- Closes the dust cavity of a small robot vacuum. The owner takes it off by hand, without tools, after most runs.
- Datum: the body's axis, front at -y, heights from the floor, mm.
- Opening in the deck: side arcs R56 about (±22, 35.5), straight front at y -20.5, deck edge R96.5 at the rear. Deck top 61, underside 59.5.
- Cavity: a lip ends at 59.5. Inside it, side arcs R51.5 about the same centres, rear arc R90.5, front y -10.
- Front: a pocket under the deck, 36 wide, forward to y -23.5.
- Rear: two slots at 61 and 119 degrees from +x, radius 93.2 to 95.8, 11 wide. Behind each, a catch rib with its inner face at radius 95.8 and lower edge at 48.5.
- A finger recess lies at the rear middle.
- It must keep air from leaking into the cavity.
- 200,000 a year.

The lid has to seal a suction cavity and come off with one finger. I mould it in ABS, which makes a stiff plate and springy hooks in one piece.

The plate is 1.5 mm thick, flush with the deck, with 0.3 mm of gap at the front and sides. It rests on the cavity's lip, and a rib 2 mm deep enters the cavity 0.5 mm inside its wall, so air must turn a corner to leak.

A tongue 34 mm wide reaches 2.8 mm under the deck and holds the front. Two hooks, 8 mm wide and about 1.1 thick, hang down at the rear. Their barbs reach radius 96.5, which is 0.7 under the catch ribs. Bending a hook by that much at 11.7 mm length takes about 2.5 N. The barbs' backs slope at 45 degrees, so a lift at the finger recess frees them. In the mould they need one slide at the rear.

The part in OpenSCAD (millimetres):

```openscad
// Lid.

$fn = 360;

WALL = 1.5;
THIN = 1.4;
RIB = 1.1;
DRAFT = 1.0;
SINK = 0.2;  // how far a feature is drawn into the wall that it grows from
BODY_R = 110;
DECK_R = 96.5;
RIM_IN_R = 99.8;
DECK_Z = 61;
CEILING_Z = DECK_Z - WALL;
LID_X = 22;
LID_Y = 35.5;
LID_R = 56;
LID_GAP = 0.3;
LID_FRONT = LID_Y - LID_R;
BIN_R = 51.5;
BIN_REAR_R = 90.5;
BIN_FRONT = -10;
TONGUE_W = 34;
TONGUE_L = 2.8;
HOOK_ANGLES = [61, 119];
HOOK_R = 95.5;
HOOK_W = 8;
HOOK_T = 1.0;
HOOK_BARB = 1.0;
CATCH_Z = 48.5;
eps = 0.01;

// Extrudes a convex outline from z0 to z1, up or down. It narrows on its way by the draft, or widens by a negative one.
module prism(z0, z1, draft = DRAFT) {
    h = abs(z1 - z0);
    translate([0, 0, z0])
        mirror([0, 0, z1 < z0 ? 1 : 0])
            hull() {
                linear_extrude(eps) children();
                translate([0, 0, h - eps])
                    linear_extrude(eps)
                        offset(delta = -h * tan(draft)) children();
            }
}

// A rectangular prism over the spans xs and ys.
module block(xs, ys, z0, z1, draft = DRAFT) {
    prism(z0, z1, draft)
        translate([xs[0], ys[0]])
            square([xs[1] - xs[0], ys[1] - ys[0]]);
}

// Extrudes (x, z) corners to both sides of the plane y = 0.
module across(profile, width) {
    rotate([90, 0, 0])
        linear_extrude(width, center = true)
            polygon(profile);
}

function span(width, middle = 0) = [middle - width / 2, middle + width / 2];

// The shape of lid and dust cavity: two side arcs, a rear arc about the body's centre and a straight front.
module kidney_outline(r, rear_r, front = -BODY_R) {
    difference() {
        intersection() {
            union() {
                hull()
                    for (x = [-LID_X, LID_X])
                        translate([x, LID_Y]) circle(r);
                translate([-LID_X - r / 2, LID_Y])
                    square([2 * LID_X + r, BODY_R]);
            }
            circle(rear_r);
        }
        translate([-BODY_R, front - BODY_R])
            square([2 * BODY_R, BODY_R]);
    }
}

module bin_outline(grow) {
    kidney_outline(BIN_R + grow, BIN_REAR_R + grow, BIN_FRONT - grow);
}

// Its barb has a back of 45 degrees, so that a finger lifts the lid
module lid_hook() {
    back = HOOK_R - HOOK_T;
    tip = CATCH_Z - 3.6;
    ramp = CATCH_Z + LID_GAP - 0.05;
    intersection() {
        across([
            [back - 0.2, CEILING_Z + SINK],
            [back, tip],
            [back + 0.5, tip],
            [HOOK_R + HOOK_BARB, ramp - HOOK_BARB - 0.3],
            [HOOK_R + HOOK_BARB, ramp - HOOK_BARB],
            [HOOK_R, ramp],
            [HOOK_R, CEILING_Z + SINK]
        ], 2 * HOOK_W);
        block([BIN_REAR_R, RIM_IN_R], span(HOOK_W), CEILING_Z + SINK, tip - 1);
    }
}

module lid() {
    prism(CEILING_Z, DECK_Z, draft = 3)
        kidney_outline(LID_R - LID_GAP, DECK_R);

    // Sealing rib that enters the dust cavity
    difference() {
        prism(CEILING_Z, CEILING_Z - 2, draft = 3)
            bin_outline(-0.5);
        prism(CEILING_Z + eps, CEILING_Z - 2 - eps, draft = -DRAFT)
            bin_outline(-0.6 - RIB);
    }

    // Tongue that goes under the deck, and two hooks at the rear
    block(span(TONGUE_W), [LID_FRONT - TONGUE_L, LID_FRONT + 1.6], CEILING_Z, CEILING_Z - THIN, draft = 3);
    for (a = HOOK_ANGLES)
        rotate([0, 0, a]) lid_hook();
}

lid();
```
